An air cylinder pushes the robot's runner slide along its arm, and two shock absorbers end the stroke. One part on the slide's back takes both the rod and the blows.

Heights are from midway between the rails, depths from the slide's back. The rod's axis is 12 mm up and 15.5 mm deep. Its end is M8, 20 mm long, with a thin nut of 4 mm for each side. Rod and rails won't line up exactly, so the rod needs some play. The absorbers strike from both sides at 13 mm down and 15.5 mm deep, with about 500 N.

The slide has holes for two M5 screws, at 0 and 14 mm down, which reach 11 mm out of its back. Guide blocks leave ±25 mm of height. The arm's face is 30 mm deep, and carries flags 2.3 mm high that the part must pass when the slide is run on. 300 a year.

I use a plain milled block of 6061-T6, 48 mm high and 26.5 mm deep. That leaves 1 mm to the guide blocks and 1.2 mm over the flags.

The lower part is 15 mm thick and takes the absorbers on its two flat sides. A blow of 500 N at 15.5 mm makes 7.8 Nm. The screws press a foot 15 mm wide onto the slide, so about 1 kN between them keeps it from tipping. Their holes in the slide have play, so friction must also keep it from sliding: at 0.15 that takes 500 / 0.15, about 3.3 kN. Two M5 give over 10 kN.

The upper part is 12 mm thick, from 2.5 mm above the middle. The rod's thread sets this: 20 mm less two nuts of 4 mm. The step ends 9.5 mm below the rod's axis, so the nut can turn in front of it.

The hole is 9 mm, half a millimetre of play all round. The fitter moves the slide to the end where the rod is in, lets the rod find its place and tightens both nuts there. Farther out the rod is long enough to give a little. The threads for the M5 are cut from one face, and the block is anodised.

The model, in build123d:

```python
"""Rod lug.

z = 0 is midway between the rails. y = 0 is the arm's face, and the slide's back is at y = -30. x runs along the arm, toward the cylinder.
"""

from typing import NamedTuple
from build123d import *

WAYS = {"+X": (1, 0, 0), "-X": (-1, 0, 0), "+Y": (0, 1, 0), "-Y": (0, -1, 0), "+Z": (0, 0, 1), "-Z": (0, 0, -1)}
CUT = Mode.SUBTRACT
DOWN = (Align.CENTER, Align.CENTER, Align.MAX)
PITCH = {3: 0.5, 4: 0.7, 5: 0.8, 6: 1, 8: 1.25, 10: 1.5, 12: 1.75}
CLEARANCE = {3: 3.4, 4: 4.5, 5: 5.5, 6: 6.6, 8: 9, 10: 11, 12: 13.5, 16: 17.5}


class Screws(NamedTuple):
    """Like screws of one joint: the side their heads are on, and where each head bears."""

    name: str
    size: str
    way: str
    seats: list

    @property
    def d(self):
        return int(self.size.split("M")[1].split("x")[0])

    @property
    def length(self):
        return int(self.size.split("x")[1])


def grid(xs, ys, zs):
    """Every point with these coordinates; each is one number or several."""
    xs, ys, zs = (v if isinstance(v, (tuple, list)) else [v] for v in (xs, ys, zs))
    return [(x, y, z) for x in xs for y in ys for z in zs]


def both(half, *middles):
    """Two places, one on each side of every middle."""
    return tuple(m + side * half for m in middles or [0] for side in (-1, 1))


def datum(origin, z, x=None):
    return Location(Plane(origin=origin, z_dir=WAYS.get(z, z), x_dir=WAYS.get(x)))


class Guide(NamedTuple):
    width: float
    height: float
    hole: float
    bore: float
    seat: float  # of the rail's screws, over its base
    block: tuple  # length, width, underside, top
    holes: tuple  # of the block: along, across
    thread: tuple  # of the block: diameter, depth


GUIDE_20 = Guide(20, 17.5, 6, 9.5, 9, (77.5, 44, 4.6, 30), (36, 32), (5, 6))
SLIDE_BACK = -GUIDE_20.block[3]
SLIDE_X = (-65, 108)
BETWEEN_BLOCKS = 24  # half the height of what passes between the guide blocks
BAR_BACK = -3.5
ROD_AT = (-14.5, 12)
ROD_LUG_X = (SLIDE_X[1] - 15, SLIDE_X[1])
ROD_EYE_T, ROD_EYE_Z = 12, 2.5  # the lug's thinner top; the rod has play in it, and a nut on each side that is tightened where it runs free
ROD_LUG_SCREWS = Screws("Rod lug screw", "ISO4762 M5x20", "-Y", grid(sum(ROD_LUG_X) / 2, SLIDE_BACK - 9, (-14, 0)))


def block(xs, ys, zs, mode=Mode.ADD):
    with Locations((sum(xs) / 2, sum(ys) / 2, sum(zs) / 2)):
        Box(abs(xs[1] - xs[0]), abs(ys[1] - ys[0]), abs(zs[1] - zs[0]), mode=mode)


def facing(points, way):
    return Locations(*[datum(p, way) for p in points])


def bore(points, way, d, depth, lead_in=0):
    """Holes that are open toward way."""
    with facing(points, way):
        Cylinder(d / 2, depth, align=DOWN, mode=CUT)
        if lead_in:
            Cone(d / 2, d / 2 + lead_in, lead_in, align=DOWN, mode=CUT)


def tapped(points, way, d, depth):
    """Blind threads; the tap drill runs on past them."""
    bore(points, way, d, depth)
    bore(points, way, round(d - PITCH[d] + 0.001, 1), depth + 2 * PITCH[d])


def thread(*joints, through=0):
    """Tapped holes for these screws: blind, or through a wall that ends within that distance of their tips."""
    for s in joints:
        if through:
            bore(s.seats, s.way, s.d, s.length + through)
        else:
            tapped(s.seats, s.way, s.d, s.length + 2 * PITCH[s.d])


with BuildPart() as part:
    block(ROD_LUG_X, (SLIDE_BACK, BAR_BACK), both(BETWEEN_BLOCKS))
    block((ROD_LUG_X[0], ROD_LUG_X[1] - ROD_EYE_T), (SLIDE_BACK, BAR_BACK), (ROD_EYE_Z, BETWEEN_BLOCKS), CUT)
    bore(grid(ROD_LUG_X[1], *ROD_AT), "+X", CLEARANCE[8], ROD_EYE_T)
    thread(ROD_LUG_SCREWS)

result = part.part
```
